- Last piece of a robot arm. Tools bolt to it, and it houses two buttons, a socket and the leads of a circuit board.
- Datum: the tool face; heights run toward the robot.
- Tool face to ISO 9409-1-50-4-M6: Ø63 spigot, Ø31.5 recess, four M6 threads on Ø50, Ø6 dowel hole between two of them.
- Robot side at 28 mm: Ø80, with a Ø74 spigot to centre; four M4 screws on Ø65 in line with the M6 threads; a Ø3 dowel on Ø65 at 59°. Round the spigot a light ring, Ø80, fills the space from 29.5 to 34 mm.
- Board on that side: four M2.5 screws on Ø44.
- Buttons: M12 × 0.75, 13 long, at 0° and 90°, 20.5 mm up. Socket: M14 × 1, 11 long, at 180°, 18.5 mm up.
- Carries 5 kg and a welding torch, with 250 N sideways 145 mm beyond the face and 164 mm off the axis, which also twists the piece with 41 N m.
- IP54. 600 a year.

The standard fixes the tool face, and buttons and socket need depth behind the wall. The question is how to hollow the piece without cutting into the threads.

All screws lie on the diagonals, and buttons and socket on the main axes. So the pocket is a cross: two slots, 62 × 19 mm, milled from the robot's side. They give buttons and socket their room, while the four corners stay solid for the M6 threads, 12.5 mm deep, and for the screws of body and board. From slot to M6 thread there are 5 mm of metal.

Between pocket and tool recess a 4 mm floor remains, so no opening leads from the tool side to the board.

About 7 mm of wall is left where buttons and socket screw in, behind a flat seat for their seals. A lip 1.5 mm high, Ø74 inside, centres the robot's side.

6061 is turned first, since both faces must run true, then milled, drilled from five sides and anodised.

CAD program (FreeCAD, mm):

```python
"""Tool flange. The tool face lies at z = -100 and looks down; z runs toward the robot."""

import math
import FreeCAD as App
import Part
from FreeCAD import Vector

FLANGE_Z = -100
PILOT_PLAY = 0.03
LEAD_IN = 0.5
REAM_STOCK = 0.2
REAM_RUN_OUT = 0.6
PITCH = {2: 0.4, 2.5: 0.45, 3: 0.5, 4: 0.7, 5: 0.8, 6: 1, 8: 1.25, 9: 0.75, 12: 0.75, 14: 1, 16: 1}  # fine from M9 on
CORNERS = (45, 135, 225, 315)
TOOL_D = 80
LIGHT_Z = -66
LIGHT_H = 4.5
TOOL_END_Z = -94
ISO_SPIGOT, ISO_RECESS, ISO_PCD, ISO_THREAD_L, ISO_PIN = 63, 31.5, 50, 12.5, 6
TOOL_SPIGOT = 74
TOOL_SEAT_Z = -72
TOOL_PCD = 65
TOOL_POCKET, TOOL_FLOOR_Z, TOOL_BOARD_PCD, TOOL_PIN_ANGLE = (62, 19), -90, 44, 59
BUTTON_Z = -79.5
BUTTON_ANGLES = (0, 90)
BUTTON_SEAT_R = 38
SOCKET_Z = -81.5
SOCKET_ANGLE = 180
SOCKET_SEAT_R = 38.5


def polar(r, angle):
    return r * math.cos(math.radians(angle)), r * math.sin(math.radians(angle))


def bolt_circle(pcd, angles):
    """Spots on a circle, at the given angles."""
    return [polar(pcd / 2, a) for a in angles]


def above(z):
    return App.Placement(Vector(0, 0, z), App.Rotation())


def below(z):
    """A face that looks down; its y runs against the piece's."""
    return App.Placement(Vector(0, 0, z), App.Rotation(Vector(1, 0, 0), 180))


def radial(r, angle, z):
    return App.Placement(Vector(*polar(r, angle), z), App.Rotation(Vector(0, 0, 1), Vector(*polar(1, angle), 0)))


def chamfered(corners):
    """The points of a closed outline; a third number at a corner is its chamfer."""
    points = []
    for k, corner in enumerate(corners):
        if len(corner) == 2:
            points.append(tuple(corner))
            continue
        for other in (corners[k - 1], corners[(k + 1) % len(corners)]):
            share = corner[2] / math.dist(corner[:2], other[:2])
            points.append(tuple(a + (b - a) * share for a, b in zip(corner[:2], other[:2])))
    return points


def section(corners):
    """Half a section (r, z) in the XZ plane, to be revolved."""
    points = [Vector(r, 0, z) for r, z in chamfered(corners)]
    return Part.Face(Part.makePolygon(points + points[:1]))


class Holes:
    """Like holes that start from one face. kind: through, flat, reamed, tapped or tapped through."""

    def __init__(self, face, spots, d, depth, kind="through"):
        self.face = face
        self.spots = spots
        self.d = d
        self.depth = depth
        self.kind = kind

    def places(self):
        return [self.face * App.Placement(Vector(x, y, 0), App.Rotation()) for x, y in self.spots]


def drill(part, *patterns):
    """Cuts hole patterns into the part."""
    for p in patterns:
        r = p.d / 2
        wall = [(r, 0), (r, -p.depth), (0, -p.depth)]
        if p.kind == "tapped":  # the core hole runs two pitches past the thread
            core, floor = r - PITCH[p.d] / 2, -p.depth - 2 * PITCH[p.d]
            wall[2:] = [(core, -p.depth), (core, floor), (0, floor)]
        if p.kind == "reamed":
            core, floor = r - REAM_STOCK / 2, -p.depth - REAM_RUN_OUT
            wall[2:] = [(core, -p.depth), (core, floor), (0, floor)]
        cutter = section([(0, 0), *wall]).revolve(Vector(0, 0, 0), Vector(0, 0, 1), 360)
        for place in p.places():
            part = part.cut(cutter.transformed(place.toMatrix()))
    return part


TOOL_SCREWS, TOOL_PIN = bolt_circle(TOOL_PCD, CORNERS), bolt_circle(TOOL_PCD, [TOOL_PIN_ANGLE])
TOOL_FLANGE_HOLES = {
    "tool screws": Holes(below(FLANGE_Z), bolt_circle(ISO_PCD, CORNERS), 6, ISO_THREAD_L, "tapped"),
    "tool dowel": Holes(below(FLANGE_Z), bolt_circle(ISO_PCD, [0]), ISO_PIN, 6, "reamed"),
    "body screws": Holes(above(TOOL_SEAT_Z), TOOL_SCREWS, 4, 8, "tapped"),
    "body dowel": Holes(above(TOOL_SEAT_Z), TOOL_PIN, 3, 3, "reamed"),
    "board screws": Holes(above(TOOL_SEAT_Z), bolt_circle(TOOL_BOARD_PCD, CORNERS), 2.5, 6, "tapped")}
TOOL_WALL_HOLES = {
    angle: {"seat": Holes(radial(TOOL_D / 2, angle, z), [(0, 0)], m + 2.3, TOOL_D / 2 - seat, "flat"),
            "thread": Holes(radial(seat, angle, z), [(0, 0)], m, seat - TOOL_POCKET[0] / 2 + 1.5, "tapped through")}
    for angle, z, seat, m in [*[(a, BUTTON_Z, BUTTON_SEAT_R, 12) for a in BUTTON_ANGLES], (SOCKET_ANGLE, SOCKET_Z, SOCKET_SEAT_R, 14)]}


def tool_pocket():
    length, width = TOOL_POCKET
    height = TOOL_SEAT_Z - TOOL_FLOOR_Z
    along_x = Part.makeBox(length, width, height, Vector(-length / 2, -width / 2, TOOL_FLOOR_Z))
    along_y = Part.makeBox(width, length, height, Vector(-width / 2, -length / 2, TOOL_FLOOR_Z))
    cross = along_x.fuse(along_y).removeSplitter()
    return cross.makeFillet(4.5, [e for e in cross.Edges if e.BoundBox.ZLength > height / 2])


def tool_flange_outline():
    top, spigot = LIGHT_Z - LIGHT_H, (ISO_SPIGOT - PILOT_PLAY) / 2
    return [(0, TOOL_SEAT_Z), (TOOL_SPIGOT / 2, TOOL_SEAT_Z), (TOOL_SPIGOT / 2, top, 0.3), (TOOL_D / 2, top, 0.3), (TOOL_D / 2, TOOL_END_Z, 1),
            (spigot, TOOL_END_Z), (spigot, FLANGE_Z, LEAD_IN), (ISO_RECESS / 2, FLANGE_Z, LEAD_IN), (ISO_RECESS / 2, TOOL_END_Z), (0, TOOL_END_Z)]


part = section(tool_flange_outline()).revolve(Vector(0, 0, 0), Vector(0, 0, 1), 360)
part = part.cut(tool_pocket())
part = drill(part, *TOOL_FLANGE_HOLES.values(), *[holes for side in TOOL_WALL_HOLES.values() for holes in side.values()])

result = part.removeSplitter()
Part.show(result)
```
